Inside a saw's blade guard, a soft water hose of 12.7 mm outside diameter runs down each side of the spinning blade, and this piece keeps it from swinging into the blade. Measured from the inner face of the guard's 3 mm steel side sheet, the hose's axis is 13 mm away and the nearest blade face 31.5 mm. The hose is threaded through from above after the guard is welded. The only load is the hose's own push, with water, slurry and vibration all the time. Each saw has two, so 300 a year.

The hose must be held all round, since it could whip towards the blade or along it. A closed hole does that without a clip that could shake loose. It is 13 mm across: 0.3 mm of play lets the hose be threaded through. Left sharp from the laser, with no radius at all, the hole's two rims would wear through the soft hose with slurry and vibration and free its end beside the blade. Both rims are therefore rounded to 1 mm with a radius cutter before the guide is welded in, which leaves 1 mm of straight bore between them.

The guide is a flat tab of 3 mm S235, 24 mm wide, laser-cut and welded by its straight edge to the side sheet. It stands out 24 mm, which leaves 4.5 mm of steel beyond the hole and 7.5 mm to the blade. The free corners are rounded to 9 mm, so no sharp corner points at the blade. It is painted with the guard.

CAD program (FreeCAD, mm):

```python
"""Tube guide. y = 0 is the guard's middle plane; the side sheet's inner face is at y = 42. The hose runs along z."""

import FreeCAD as App
import Part
from FreeCAD import Vector

SHEET = 3
GUARD_W = 90
TUBE_D = 12.7
GUIDE_Y = 29
RIM_R = 1  # on both rims of the hole, so that they don't chafe the hose
GUARD_INSIDE = GUARD_W / 2 - SHEET

plate = Part.makeBox(24, GUARD_INSIDE - (GUIDE_Y - 11), SHEET, Vector(-12, GUIDE_Y - 11, 0))
corners = [
    e for e in plate.Edges
    if abs(e.CenterOfMass.z - SHEET / 2) < 1e-6 and e.CenterOfMass.y < GUIDE_Y
]
plate = plate.makeFillet(9, corners)

hole = Part.makeCylinder((TUBE_D + 0.3) / 2, SHEET, Vector(0, GUIDE_Y, 0))
plate = plate.cut(hole)

rims = [e for e in plate.Edges if e.isClosed()]  # the hole's rims
result = plate.makeFillet(RIM_R, rims)
Part.show(result)
```
